This is the tool flange of a palletizing robot, bolted under the gearbox of its last axis. Heights are from the tool face upward, angles from the tool's dowel.

- Tool side: ISO 9409-1-160-6-M10, that is six M10 on a 160 mm circle, a 100 mm pilot and a 10 mm dowel hole on the same circle. Tools may enter the pilot by up to 9 mm.
- Gearbox side: output face at height 32, 130 mm across, with six M14 threads on a 68 mm circle and a 20 mm oil drain in its centre.
- Oil must stay in, and must be drainable from below.
- A 6 mm gauge pin enters from the side at height 18, 90° clockwise from the dowel as seen from above, to set the axis to zero.
- Load: 180 kg hanging, 1,029 N m peak torque.
- Hosed down; tools are changed often.
- 500 a year.

Tool threads that are used again and again want steel, so I take C45, turned from a sawn blank and blackened.

The gearbox screws sit inside the tool pilot. An M14 head is 14 mm high and the tool needs 9 mm, so the pilot is 23 mm deep. That leaves a web of 9 mm under the output face. The peak torque puts 1,029 / (6 x 0.034) = 5 kN on each screw, which friction carries.

On top, a recess of 130 mm, 3 mm deep, centres the disc on the gearbox. Two O-ring grooves, one inside and one outside the screw circle, seal the joint. An M10 x 1 plug in the centre of the web opens the drain.

The rim is 200 mm across at the tool face and 196 above, which leaves metal outside the M10 threads. These go right through. The gauge pin's hole is reamed 9 mm into the rim.

The part in build123d (millimetres):

```python
"""Turning disc."""

import math
from collections import namedtuple
from build123d import *

FLANGE_OUT, FLANGE_DOWN = 260, 247
DRAFT = 1.5
STOCK = 3  # left on a casting wherever it is machined
LEAD = 1  # lead-in chamfer of seats and shafts
PITCH = {3: 0.5, 4: 0.7, 5: 0.8, 6: 1, 8: 1.25, 10: 1.5, 12: 1.75, 14: 2, 16: 2, 20: 2.5, 24: 3}
CLEAR = {3: 3.4, 4: 4.5, 5: 5.5, 6: 6.6, 8: 9, 10: 11, 12: 13.5, 14: 15.5, 16: 17.5, 20: 22, 24: 26}
Y = Vector(0, 1, 0)
Z = Vector(0, 0, 1)
Spot = namedtuple("Spot", "name at up d hole high", defaults=(0, STOCK))  # a faced ring, from the open hole out to d
Seat = namedtuple("Seat", "name at up d deep hole lead", defaults=(0, LEAD))  # a bore, opened from a cored hole
Spigot = namedtuple("Spigot", "name at up d deep rim")  # a round boss, cleared out to the diameter rim
Flat = namedtuple("Flat", "name start end up wide high")  # a straight cut with round ends
Groove = namedtuple("Groove", "name at up d wide deep")  # for an O-ring, in a face
Back = namedtuple("Back", "name at up d hole")  # a ring faced from behind, through its hole; here "up" points to the spindle
Holes = namedtuple("Holes", "name points up d deep tap thread pitch sink ream", defaults=(0, 0, 0, 0, False))
Step = namedtuple("Step", "d long pitch to", defaults=(0, 0))  # a length of a turned piece; to: a cone's far diameter
Turned = namedtuple("Turned", "start outside inside", defaults=((),))  # steps from z = start upward


def tapped(name, points, up, size, thread, through=False, pitch=0):
    pitch = pitch or PITCH[size]
    thread += 2 * pitch * through
    return Holes(name, points, up, round(size - pitch + 0.01, 1), thread + math.ceil(3 * pitch), size, thread, pitch)


def polar(r, angle, z=0):
    return Vector(r * math.cos(math.radians(angle)), r * math.sin(math.radians(angle)), z)


def circle(r, count, z=0, start=0):
    return [polar(r, start + 360 * k / count, z) for k in range(count)]


def on(at, up=Z, x=None):
    return Location(Plane(at, x_dir=x, z_dir=up))


def belt(circles, inset=0):
    """The outline drawn anticlockwise round circles (x, y, r); a negative r is an inside corner."""
    rounds = [(Vector(x, y), r - inset) for x, y, r in circles]
    normals = []
    for (a, ra), (b, rb) in zip(rounds, rounds[1:] + rounds[:1]):
        normals.append(math.degrees(math.atan2(b.Y - a.Y, b.X - a.X) - math.acos((ra - rb) / (b - a).length)))
    edges = []
    for k, (centre, r) in enumerate(rounds):
        first, last = normals[k - 1], normals[k]
        sweep = (last - first) % 360 - 360 * (r < 0)
        if r:
            edges.append(Edge.make_three_point_arc(*(centre + polar(r, first + sweep * f) for f in (0, 0.5, 1))))
        onward, r_onward = rounds[(k + 1) % len(rounds)]
        edges.append(Edge.make_line(centre + polar(r, last), onward + polar(r_onward, last)))
    return Face(Wire(edges))


def slab(circles, z0, z1, edge=0, back=0, inset=0, draft=DRAFT):
    """A belt's outline, or one circle, drawn from z0 to z1 with draft; edge and back round its far and near rims."""
    with BuildPart() as part:
        with BuildSketch(Plane.XY.offset(z0)):
            if len(circles) == 1:
                with Locations(circles[0][:2]):
                    Circle(circles[0][2] - inset)
            else:
                add(belt(circles, inset))
        extrude(amount=abs(z1 - z0), taper=draft)
        if edge:
            fillet(part.faces().sort_by(Axis.Z)[-1].edges(), edge)
        if back:
            fillet(part.faces().sort_by(Axis.Z)[0].edges(), back)
        if z1 < z0:
            mirror(about=Plane.XY.offset(z0), mode=Mode.REPLACE)
    return part.part


def spun(points, rounded=0):
    """The outline (r, z) turned about z."""
    with BuildPart() as part:
        with BuildSketch(Plane.XZ) as outline:
            with BuildLine():
                Polyline(*points, close=True)
            make_face()
            if rounded:
                fillet([v for v in outline.vertices() if v.X > 0], rounded)
        revolve(axis=Axis.Z)
    return part.part


def tube(bore, d, z0, z1):
    return spun([(bore / 2, z0), (d / 2, z0), (d / 2, z1), (bore / 2, z1)])


def contour(steps, z, side):
    """The points (r, z) along steps, outside (side 1) or inside (-1); each edge that leads into a fit is chamfered."""
    sizes = [(side * step.d / 2, side * (step.to or step.d) / 2) for step in steps]
    points = []
    for k, (step, (low, high)) in enumerate(zip(steps, sizes)):
        for r, at, way, others in ((low, z, 1, sizes[:k]), (high, z + step.long, -1, sizes[k + 1:])):
            rise = r - max(map(max, others), default=-math.inf)
            lead = min(step.pitch * 0.75 or LEAD / 2, step.long / 4, rise / 2) * (r != 0 and not step.to)
            points += [(side * (r - lead), at), (side * r, at + way * lead)][::way] if lead > 0.1 else [(side * r, at)]
        z += step.long
    return list(dict.fromkeys(points))


def turned(shape):
    """A piece from its steps, turned about z."""
    bore = contour(shape.inside or [Step(0, sum(step.long for step in shape.outside))], shape.start, -1)
    return spun(contour(shape.outside, shape.start, 1) + bore[::-1])


def removed(cut):
    """The metal that one feature takes away."""
    if isinstance(cut, Holes):
        r, mouth = cut.d / 2, (cut.tap or cut.d) / 2
        top = [(cut.sink / 2, 1), (cut.sink / 2, 0), (mouth, mouth - cut.sink / 2)] if cut.sink else [(mouth, 1)]
        thread = [(mouth, -cut.thread), (r, -cut.thread)] if cut.tap else []
        hole = spun([(0, 1), *top, *thread, (r, -cut.deep), (0, -cut.deep - 0.6 * r)])
        return [on(point, cut.up) * hole for point in cut.points]
    if isinstance(cut, Flat):
        run = Vector(cut.end) - Vector(cut.start)
        return [on(cut.start, cut.up, run) * slab([(0, 0, cut.wide / 2), (run.length, 0, cut.wide / 2)], 0, cut.high + 1, draft=0)]
    r = cut.d / 2
    if isinstance(cut, Spot):
        shape = tube(0, cut.d, 0, cut.high + 1)
    elif isinstance(cut, Back):
        shape = tube(0, cut.d, -STOCK - 1, 0)
    elif isinstance(cut, Groove):
        shape = tube(cut.d - cut.wide, cut.d + cut.wide, -cut.deep, 1)
    elif isinstance(cut, Spigot):
        shape = spun([(r - LEAD, 0), (r, -LEAD), (r, -cut.deep), (cut.rim / 2, -cut.deep), (cut.rim / 2, 0)])
    else:
        shape = spun([(0, 0), *([(r + cut.lead, 0)] if cut.lead else []), (r, -cut.lead), (r, -cut.deep), (0, -cut.deep)])
    return [on(cut.at, cut.up) * shape]


def machine(cuts):
    """Takes the features out of the part that is being built; those that lie apart go together."""
    rounds = []
    for shapes in map(removed, cuts):
        rooms = [shape.bounding_box(optimal=False).add(1) for shape in shapes]
        turn = max((k + 1 for k, taken in enumerate(rounds) if any(a.overlaps(b) for a in rooms for _, b in taken)), default=0)
        rounds += [[]] * (turn == len(rounds))
        rounds[turn] += zip(shapes, rooms)
    for taken in rounds:
        add([shape for shape, _ in taken], mode=Mode.SUBTRACT, clean=False)


GAUGE = 12  # with an axis at zero a gauge pin passes through two reamed holes, and the resolver is set there


def gauge_hole(at, up, deep, d=GAUGE):
    return Holes("zero gauge", [Vector(at)], up, d, deep, ream=True)


WRIST_OUTPUT = -215
WRIST_GAUGE = Vector(FLANGE_OUT, -229, 120)
DISC_THICK, DISC_PILOT, TOOL_SCREWS, TOOL_DOWEL, DISC_SCREWS = FLANGE_DOWN + WRIST_OUTPUT, 23, circle(80, 6, 0, 30), polar(80, 0), circle(34, 6)
TURNING_DISC = Turned(0, [Step(200, 12), Step(196, DISC_THICK - 16), Step(150, 7)])
DISC_O_RING = (115, 3)
DRAIN_O_RING = (30, 3)
DISC_SEATS = [Seat("tool pilot", Z * 0, -Z, 100, DISC_PILOT), Seat("gearbox pilot", Z * (DISC_THICK + 3), Z, 130, 3, lead=0.5),
              *(Groove("O-ring groove", Z * DISC_THICK, Z, sum(ring), 4, 2.4) for ring in (DISC_O_RING, DRAIN_O_RING))]
DISC_HOLES = [Holes("gearbox screws", [p + Z * DISC_PILOT for p in DISC_SCREWS], -Z, CLEAR[14], 10), tapped("tool screws", TOOL_SCREWS, -Z, 10, DISC_THICK + 3, True),
              Holes("tool dowel", [TOOL_DOWEL], -Z, 10, 12, ream=True), gauge_hole((0, -TURNING_DISC.outside[1].d / 2, FLANGE_DOWN + WRIST_GAUGE.Y), -Y, 9, GAUGE / 2),
              tapped("drain plug", [Z * DISC_PILOT], -Z, 10, DISC_THICK - DISC_PILOT, True, 1)]
shape = TURNING_DISC
cuts = DISC_SEATS + DISC_HOLES

with BuildPart() as piece:
    add(turned(shape))
    machine(cuts)

result = piece.part
```
